A robotic mower senses rain when a drop joins two bare metal electrodes on its deck. This is one of them.

- It stands upright in a plastic cap that is moulded round it. From the cap's top face down, the plastic is 4.2 mm deep at each electrode: a 1.2 mm plate, then a sleeve 4.6 mm across.
- The two electrodes are 6.5 mm apart between centres. A drop must bridge them, but they must never touch.
- A thin wire is soldered to the lower end, under the cap.
- It must not pull out or turn loose when someone wipes the deck.
- It sees 3.3 V, rain, fertiliser and sun for years.
- 120,000 a year.

An electrode that lies bare in rain has to stay clean without plating, so I take stainless steel 304 and passivate it. It needs an active flux for soldering.

At 120,000 a year a headed pin wastes almost no metal. The shank is 2 mm wire. The head, 3.2 mm across and 1.2 mm high, takes about 2.7 mm of that wire, or 1.4 diameters, which one blow can upset. Two heads at 6.5 mm centres leave a gap of 3.3 mm for the drop to bridge.

The pin is 12 mm long below its head: 4.2 mm in the plastic and 7.8 mm free for the wire. A rolled groove, 0.8 mm wide and 1.7 mm in diameter, starts 2 mm under the head. There it lies inside the sleeve, and the plastic that flows into it stops the pin from pulling out. A bevel at the lower end helps it into the mould.

CAD program (CadQuery, mm):

```python
"""Rain pin."""

import cadquery as cq

RAIN_PIN, RAIN_GROOVE = (2, 12, 3.2, 1.2), (1.7, 0.8, 2)  # shank, length, head, its height; diameter, width and depth below the head


def rain_pin_profile():
    d, length, head, height = RAIN_PIN
    return [(0, -length), (d / 2 - 0.3, -length), (d / 2, -length + 0.6), (d / 2, 0),
            (head / 2, 0), (head / 2, height - 0.5), (head / 2 - 0.5, height), (0, height)]


pin = cq.Workplane("XZ").polyline(rain_pin_profile()).close().revolve(360, (0, 0), (0, 1))

groove = (
    cq.Workplane("XY", origin=(0, 0, -RAIN_GROOVE[2] - RAIN_GROOVE[1]))
    .circle(RAIN_GROOVE[0] / 2 + 1)
    .circle(RAIN_GROOVE[0] / 2)
    .extrude(RAIN_GROOVE[1])
)
pin = pin.cut(groove)  # the cap's plastic keys into it

result = pin
```
